Body of a piezo-driven strut for a cryogenic stage. It supports the piezo and joins the strut's lower cap to its upper sleeve. Heights are from the lower end face.

- Cap, below: M11 × 0.5 male thread on a 3 mm long spigot, the first 1 mm of it a relief, shoulder at 0
- Sleeve, above: seats at 9.7 mm; Ø11.2 register bore 1 mm long, then M11 × 0.5 female thread to 4.4 mm from its end. Align within 0.02 mm. The sleeve has a flat 6.2 mm from the axis; continue it
- Piezo ring: Ø8 × Ø4.5 × 7 mm, standing at 5.8 mm
- A Ø3.98 stem through the ring must be centred; it pulls on a Ø8 disc spring below the piezo's support with 130 N warm, 155 N cold. A Ø7 nut follows
- Two leads, soldered to the piezo's side 105° round from the flat before fitting, must leave above the support, clear of the cap
- Neighbouring struts limit it to Ø16
- Titanium neighbours, 4 K, vacuum; 360 a year

The piezo needs a stiff deck, and the two threads need a common axis. I turn the body from titanium grade 5 bar at Ø14. Its thread pulls up at no set angle, so I screw it tight to its own sleeve while both are blanks and scribe the flat's place across the joint. I then mill the flat, spanner notches and lead groove to that mark, and the two stay a pair.

The deck is 1.5 mm thick, from 4.3 to 5.8 mm. The disc spring bears on it near Ø8 and the piezo covers Ø4.5 to Ø8 above, so the 155 N passes almost straight through. Its Ø4 hole centres the Ø3.98 stem.

The piezo stands in an Ø8.8 bore. Beside it a groove of 1.5 mm radius takes the solder joints and leads. It runs out through the top, cutting the thread at one place, so the piezo can be lowered in with its leads attached. A Ø1.8 hole slopes down and out through the wall at 45°.

At the top, an Ø11.18 register gives the 0.02 mm play. Both ends have M11 × 0.5 threads, and the male one has a 1 mm relief. The spigot carries a dry film against galling.

The part in CadQuery (millimetres):

```python
"""Strut housing."""

import cadquery as cq

HOUSING_Z = 14.8
SLEEVE_Z = 24.5
HOUSING_H = SLEEVE_Z - HOUSING_Z
HOUSING_D = 14
STRUT_THREAD, FINE, SPIGOT_L, SOCKET_L = 11, 0.5, 3, 3.4  # the spigots carry MoS2 against galling
STRUT_BORE = STRUT_THREAD - FINE
REGISTER_D, REGISTER_L, LOCATING = 11.2, 1, 0.02  # the register's play in the sleeve's bore, on diameter
RELIEF_W, RELIEF_DEPTH = 1, 0.35
EDGE = 0.2
NOTCH_W, NOTCH_H = 3, 1.6
FLAT_X = 6.2
DECK_Z, DECK_T, STACK_ROOM = 5.8, 1.5, 8.8
STEM_D = 4
LEAD_R, LEAD_TURN, LEAD_GROOVE, LEAD_Z, LEAD_HOLE, LEAD_DEPTH = 4.5, 105, 3, 6.4, 1.8, 3


def section(*points):
    """Half section of a round piece, from (diameter, z) points."""
    return cq.Workplane("XZ").polyline([(d / 2, z) for d, z in points]).close()


def spigot(d, z, way):
    """Section points of a fine-threaded spigot, from its relief to its chamfered end."""
    root = d - 2 * RELIEF_DEPTH
    steps = (root, 0), (root, RELIEF_W), (d, RELIEF_W), (d, SPIGOT_L - EDGE), (d - 2 * EDGE, SPIGOT_L)
    return [(dia, z + way * along) for dia, along in steps]


def socket(d, z, way):
    """Section points of the thread that takes a spigot."""
    return (d, z), (d, z + way * SOCKET_L), (d - FINE, z + way * SOCKET_L)


HOUSING_TOP = HOUSING_H + REGISTER_L + SPIGOT_L
HOUSING_OUTSIDE = [(HOUSING_D - 2 * EDGE, 0), (HOUSING_D, EDGE), (HOUSING_D, HOUSING_H)]
HOUSING_REGISTER = [(REGISTER_D - LOCATING, HOUSING_H + REGISTER_L), (REGISTER_D - LOCATING, HOUSING_H)]

deck = (STRUT_BORE, DECK_Z - DECK_T), (STEM_D, DECK_Z - DECK_T), (STEM_D, DECK_Z), (STACK_ROOM, DECK_Z)
housing = section(
    *socket(STRUT_THREAD, 0, 1), *deck, (STACK_ROOM, HOUSING_TOP),
    *spigot(STRUT_THREAD, HOUSING_H + REGISTER_L, 1)[::-1],
    *HOUSING_REGISTER, *HOUSING_OUTSIDE[::-1],
).revolve(360, (0, 0, 0), (0, 1, 0))

flat = cq.Workplane("XY", origin=(FLAT_X, 0, 0)).box(
    HOUSING_D, 2 * HOUSING_D, HOUSING_TOP, centered=(False, True, False)
)
# spanner notches
notches = cq.Workplane("XY").box(NOTCH_W, 2 * HOUSING_D, NOTCH_H, centered=(True, True, False))
# room for the stack's terminals and leads
lead_port = (
    cq.Workplane("XY", origin=(LEAD_R, 0, DECK_Z))
    .circle(LEAD_GROOVE / 2)
    .extrude(HOUSING_TOP)
    .rotate((0, 0, 0), (0, 0, 1), LEAD_TURN)
)
lead_exit = (
    cq.Workplane(cq.Plane(origin=(HOUSING_D / 2, 0, LEAD_Z), xDir=(0, 1, 0), normal=(-1, 0, 1)))
    .circle(LEAD_HOLE / 2)
    .extrude(LEAD_DEPTH, both=True)
    .rotate((0, 0, 0), (0, 0, 1), LEAD_TURN)
)

result = housing.cut(flat).cut(notches).cut(lead_port).cut(lead_exit)
```
